Please design the casting that closes the back of a flat motor and carries its rear bearing, brake and encoder. Datum: the joint face on the frame, z = 0, rearward positive; 0 degrees is +x, 90 is up.
- Frame: 212 round and 220 across its four flats, bore 193; M6 bolts at (±21, ±103.5) and (±103.5, ±21); 4 mm dowel, 4 proud, at (103.5, 0).
- Bearing: 62 x 16, z = 13 to 29, sliding, with a 2 mm spring washer space behind; 290 N radial.
- Brake: 147 outside, 76 bore, z = 2 to 30; three M6 from behind on a 134 circle at 30, 150 and 270 degrees, with bonded seals 10 across under their heads; 42 N m.
- Shaft tail: 18 across, to z = 40.
- Encoder: two M3 on a 72 circle at 0 and 180 degrees, seat z = 42.6.
- Cover: 88 round outside and 81.4 inside, with a turret 42 wide that reaches 57.5 above the axis; seat z = 39, four M4 on a 97 circle, diagonal.
- Earth lug: M5 on a 164 circle at -105 degrees, z = 0.

Screws at (±83, ±83) need access from behind. IP65; 3,000 yearly.

The shape is a deep cup with a hub inside, which a gravity die gives in A356 with 2 degrees of draft; the seats are then turned.

The hub is the main choice. It stands 18 mm up from the cup's floor, carries the bearing inside and centres the brake on its 75.9 mm outside. Bearing and brake so share the same length. The seat is 62.02 mm, so the bearing slides, and a groove in it takes an O-ring that stops the outer ring from creeping.

A 7 mm plate with four lobes, 140 mm wide, reaches the tie bolts and leaves the corners open for the mounting screws and their key. The spigot is 192.9 mm with an O-ring groove.

The cup's floor is 5.5 mm thick, raised to 9 mm under the cover and the brake screws, so that the cover's M4 threads end blind. The earth screw gets its own boss, faced and left bare.

The model, in CadQuery:

```python
"""Rear bracket. z = 0 is the joint face; FRAME_END and the places from 143 to 169 count from the motor's mounting face, 130 in front of it."""

from math import cos, hypot, radians, sin, tan
import cadquery as cq

STOCK = 1.2
DRAFT_IN = 2
DRAFT_LOW = 4
CAST_R = 1.5  # in cast corners that are machined out
CHAMFER = 0.5
EDGE_BREAK = 0.4  # on the cut edges that a hand meets
RUNNING = 0.1  # play of a spigot (H7/f7), on diameter
DRILL_POINT = 140
PITCH = {3: 0.5, 4: 0.7, 5: 0.8, 6: 1, 10: 1.5, 12: 1.75}  # ISO 261 coarse
CLEARANCE = {3: 3.4, 4: 4.5, 5: 5.5, 6: 6.6}  # ISO 273 medium
FLANGE = 220
FRAME_END = 130
BARREL_D = 212
FRAME_REAR_D = 193
SPIGOT_LONG = 7
REAR_SPIGOT_D = FRAME_REAR_D - RUNNING
O_GROOVE_WIDE = 2.65
O_GROOVE_DEEP = 1.55
O_GROOVE_FROM = 2
TIE_ASIDE = 21
TIE_OUT = 103.5
TIE_POINTS = [p for s in (1, -1) for t in (1, -1) for p in ((s * TIE_ASIDE, t * TIE_OUT), (t * TIE_OUT, s * TIE_ASIDE))]
DOWEL_SOCKET_D = 4.4
REAR_DOWEL = (103.5, 0)
REAR_BEARING, REAR_BEARING_AT = (30, 62, 16), 143  # 6206
SEAT_OVER = 0.01
WAVE_ROOM = 2
CREEP_RING_AT, CREEP_GROOVE_DEEP = 151, 1.75  # an O-ring, squeezed by an eighth, keeps the sliding outer ring from creeping
REAR_PLATE, LOBE_WIDE, LOBE_R, PLATE_EDGE_R = 7, 140, 10, 1.5
BRAKE_SEAT, REAR_FACE, CUP_BORE, CUP_D = 160, 169, 176, 185
PAD_D, PAD_HIGH, PAD_WIDE = 110, 3.5, 13  # raised seats of the cover and the brake screws
COVER_PILOT_D, COVER_PILOT_BORE, COVER_PILOT_HIGH, TAIL_WAY_D = 80, 65, 3.6, 20
EARTH_CIRCLE = 164
EARTH_ANGLE = -105
EARTH_BOSS_D = 10
EARTH_TAPPED = 11
EARTH_SEAT_D = CUP_BORE - 1.5  # the boss is faced out to here, and left bare
BRAKE_D = 147
BRAKE_BORE = 76
BRAKE_CIRCLE, BRAKE_ANGLES = 134, (30, 150, 270)
LEAF_CIRCLE = 72
LEAF_TAPPED = 7
TURRET_WIDE = 42
TURRET_HIGH = 57.5
COVER_CIRCLE = 97
COVER_ANGLES = (45, 135, 225, 315)
COVER_TAPPED = 5.8


def polar(radius, angle):
    return radius * cos(radians(angle)), radius * sin(radians(angle))


def on_circle(diameter, angles):
    return [polar(diameter / 2, a) for a in angles]


def lean(depth, angle):
    return depth * tan(radians(angle))


def turned(points):
    """A round piece from its half section: corners (radius, z), or (radius, z, rounding) where they are rounded."""
    section = cq.Sketch().polygon([p[:2] for p in [*points, points[0]]])
    for x, y, radius in (p for p in points if len(p) == 3):
        section = section.reset().vertices(cq.selectors.NearestToPointSelector((x, y, 0))).fillet(radius)
    return cq.Workplane("XZ").placeSketch(section.reset()).revolve(360, (0, 0, 0), (0, 1, 0))


def ring(bore, outside, z, high):
    return cq.Workplane("XY", origin=(0, 0, z)).circle(outside / 2).circle(bore / 2).extrude(high)


def through_holes(diameter, points):
    return cq.Workplane("XY", origin=(0, 0, -20)).pushPoints(points).circle(diameter / 2).extrude(80)


def tap_drill(size):
    return round(size - PITCH[size] + 0.01, 1)


def drilled_depth(size, tapped):
    return tapped + 2 * PITCH[size]


def tapped_hole(size, tapped):
    """A blind thread from z = 0 down, with the rest of its core hole and the drill's point."""
    core_r, depth = tap_drill(size) / 2, drilled_depth(size, tapped)
    point = lean(core_r, 90 - DRILL_POINT / 2)
    return turned([(0, 0), (size / 2, 0), (size / 2, -tapped), (core_r, -tapped), (core_r, -depth), (0, -depth - point)])


def spigot_contour(diameter, way):
    """A bracket's spigot from its end to its shoulder at z = 0, with the lead-in."""
    r = diameter / 2
    return [(r - CHAMFER, way * SPIGOT_LONG), (r, way * (SPIGOT_LONG - 1)), (r, 0)]


def o_ring_groove(diameter, z):
    return ring(diameter - 2 * O_GROOVE_DEEP, diameter + 1, z, O_GROOVE_WIDE)


def turned_off(contour, z):
    """What the lathe takes off: all between a contour and the plane z outside the piece."""
    return turned([(contour[0][0], z), *contour, (contour[-1][0], z)])


CUP_FLOOR, CUP_BACK = BRAKE_SEAT - FRAME_END, REAR_FACE - FRAME_END
REAR_HUB_END, REAR_SEAT_FLOOR = REAR_BEARING_AT - FRAME_END - 1, REAR_BEARING_AT + REAR_BEARING[2] + WAVE_ROOM - FRAME_END
REAR_HUB_R, COVER_PILOT_R = (BRAKE_BORE - RUNNING) / 2, (COVER_PILOT_D - RUNNING) / 2
CREEP_GROOVE_D, CREEP_GROOVE_AT = REAR_BEARING[1] + 2 * CREEP_GROOVE_DEEP, CREEP_RING_AT - FRAME_END - O_GROOVE_WIDE / 2
REAR_SPIGOT_CUT = [(CUP_BORE / 2 - 1, -SPIGOT_LONG), *spigot_contour(REAR_SPIGOT_D, -1), (hypot(LOBE_WIDE, FLANGE) / 2, 0)]
REAR_HUB_CUT = [(REAR_BEARING[1] / 2 - 2, REAR_HUB_END), (REAR_HUB_R - CHAMFER, REAR_HUB_END), (REAR_HUB_R, REAR_HUB_END + CHAMFER), (REAR_HUB_R, CUP_FLOOR), (BRAKE_D / 2 + 1, CUP_FLOOR)]
REAR_SEAT_CUT = [(REAR_BEARING[1] / 2 + CHAMFER, REAR_HUB_END), (REAR_BEARING[1] / 2 + SEAT_OVER, REAR_HUB_END + 1), (REAR_BEARING[1] / 2 + SEAT_OVER, REAR_SEAT_FLOOR), (TAIL_WAY_D / 2, REAR_SEAT_FLOOR), (TAIL_WAY_D / 2, CUP_BACK + 1)]
REAR_FACE_CUT = [(COVER_PILOT_BORE / 2 - 1, CUP_BACK + COVER_PILOT_HIGH), (COVER_PILOT_R - CHAMFER, CUP_BACK + COVER_PILOT_HIGH), (COVER_PILOT_R, CUP_BACK + COVER_PILOT_HIGH - CHAMFER), (COVER_PILOT_R, CUP_BACK), (CUP_D / 2, CUP_BACK)]


def rear_bracket_casting():
    mouth, floor, back, pilot = -SPIGOT_LONG - STOCK, CUP_FLOOR - STOCK, CUP_BACK + STOCK, CUP_BACK + COVER_PILOT_HIGH + STOCK
    hub_end, seat_floor, joint_r, skin = REAR_HUB_END - STOCK, REAR_SEAT_FLOOR - STOCK, FRAME_REAR_D / 2 + 4.5, CUP_BACK - PAD_HIGH
    spigot_r, hub_r, seat_r, pilot_r = FRAME_REAR_D / 2 + STOCK, BRAKE_BORE / 2 + STOCK, REAR_BEARING[1] / 2 - STOCK, COVER_PILOT_D / 2 + STOCK

    outline = (
        cq.Sketch()
        .circle(BARREL_D / 2)
        .rect(LOBE_WIDE, FLANGE)
        .rect(FLANGE, LOBE_WIDE)
        .clean()
        .vertices("not(<X or >X or <Y or >Y)")
        .fillet(2)
        .reset()
        .vertices("<X or >X or <Y or >Y")
        .fillet(LOBE_R)
        .reset()
    )
    plate = (
        cq.Workplane("XY", origin=(0, 0, -STOCK))
        .placeSketch(outline)
        .extrude(REAR_PLATE + STOCK, taper=DRAFT_IN)
        .faces(">Z")
        .edges()
        .fillet(PLATE_EDGE_R)
        .cut(cq.Workplane("XY").circle(joint_r - 1).extrude(2 * REAR_PLATE, both=True))
    )

    cup = turned([
        (0, seat_floor), (0, CUP_BACK), (COVER_PILOT_BORE / 2 - lean(COVER_PILOT_HIGH, DRAFT_LOW), CUP_BACK, 1), (COVER_PILOT_BORE / 2, pilot),
        (pilot_r, pilot), (pilot_r + lean(COVER_PILOT_HIGH, DRAFT_LOW), back, CAST_R), (PAD_D / 2, back), (PAD_D / 2 + lean(back - skin, DRAFT_LOW), skin, 1),
        (CUP_D / 2 - lean(skin - REAR_PLATE, DRAFT_IN), skin, 7), (CUP_D / 2, REAR_PLATE, 2),
        (joint_r, REAR_PLATE), (joint_r, -STOCK), (spigot_r + lean(SPIGOT_LONG, DRAFT_IN), -STOCK, CAST_R), (spigot_r, mouth),
        (CUP_BORE / 2, mouth), (CUP_BORE / 2 - lean(floor - mouth, DRAFT_IN), floor, 3), (hub_r + lean(floor - hub_end, DRAFT_IN), floor, CAST_R), (hub_r, hub_end),
        (seat_r, hub_end), (seat_r - lean(seat_floor - hub_end, DRAFT_IN), seat_floor, CAST_R)])

    # the raised seats, drawn at their foot 1 below the skin
    pad_high = back - skin + 1
    spread = lean(pad_high, DRAFT_LOW)
    turret_outline = (
        cq.Sketch()
        .rect(TURRET_WIDE + 3 + 2 * spread, 2 * (TURRET_HIGH + 8) - PAD_D + 2 * spread)
        .vertices()
        .fillet(5 + spread)
        .reset()
    )
    turret = (
        cq.Workplane("XY", origin=(0, PAD_D / 2 - 5, skin - 1))
        .placeSketch(turret_outline)
        .extrude(pad_high, taper=DRAFT_LOW)
    )
    brake_pads = (
        cq.Workplane("XY", origin=(0, 0, skin - 1))
        .polarArray(BRAKE_CIRCLE / 2 - PAD_WIDE / 2, BRAKE_ANGLES[0], 360, len(BRAKE_ANGLES))
        .slot2D(2 * PAD_WIDE + 2 * spread, PAD_WIDE + 2 * spread)
        .extrude(pad_high, taper=DRAFT_LOW)
    )

    earth_at, earth_r = EARTH_CIRCLE / 2, EARTH_BOSS_D / 2
    earth_boss = (
        cq.Workplane("XY", origin=(0, 0, -STOCK))
        .moveTo(earth_at, -earth_r)
        .lineTo(earth_at + 7, -earth_r)
        .lineTo(earth_at + 7, earth_r)
        .lineTo(earth_at, earth_r)
        .threePointArc((earth_at - earth_r, 0), (earth_at, -earth_r))
        .close()
        .extrude(CUP_FLOOR + STOCK + 1, taper=-DRAFT_IN)
        .rotate((0, 0, 0), (0, 0, 1), EARTH_ANGLE)
    )
    return plate.union(cup).union(turret).union(brake_pads).union(earth_boss)


def face_outline(piece, z):
    """The outer edge of the turned face at z."""
    faces = piece.faces("|Z").filter(lambda face: abs(face.Center().z - z) < 0.01).vals()
    outer = max((face.outerWire() for face in faces), key=lambda wire: wire.Length())
    return piece.newObject(outer.Edges())


bracket = rear_bracket_casting()
for contour, outside in ((REAR_SPIGOT_CUT, -10), (REAR_HUB_CUT, -10), ([*REAR_SEAT_CUT, (0, CUP_BACK + 1)], -10), (REAR_FACE_CUT, 50)):
    bracket = bracket.cut(turned_off(contour, outside))
for z in (0, CUP_BACK):
    bracket = face_outline(bracket, z).chamfer(EDGE_BREAK)
bracket = (
    bracket
    .cut(o_ring_groove(FRAME_REAR_D, -O_GROOVE_FROM - O_GROOVE_WIDE))
    .cut(ring(BRAKE_BORE / 2, CREEP_GROOVE_D, CREEP_GROOVE_AT, O_GROOVE_WIDE))
    .cut(through_holes(CLEARANCE[6], [*TIE_POINTS, *on_circle(BRAKE_CIRCLE, BRAKE_ANGLES)]))
    .cut(through_holes(DOWEL_SOCKET_D, [REAR_DOWEL]))
)
for x, y in on_circle(COVER_CIRCLE, COVER_ANGLES):
    bracket = bracket.cut(tapped_hole(4, COVER_TAPPED).translate((x, y, CUP_BACK)))
for x, y in on_circle(LEAF_CIRCLE, (0, 180)):
    bracket = bracket.cut(tapped_hole(3, LEAF_TAPPED).translate((x, y, CUP_BACK + COVER_PILOT_HIGH)))
bracket = bracket.cut(ring(BRAKE_D, EARTH_SEAT_D, -SPIGOT_LONG, SPIGOT_LONG))
earth_hole = tapped_hole(5, EARTH_TAPPED).rotate((0, 0, 0), (1, 0, 0), 180)
bracket = bracket.cut(earth_hole.translate((*polar(EARTH_CIRCLE / 2, EARTH_ANGLE), 0)))

result = bracket
```
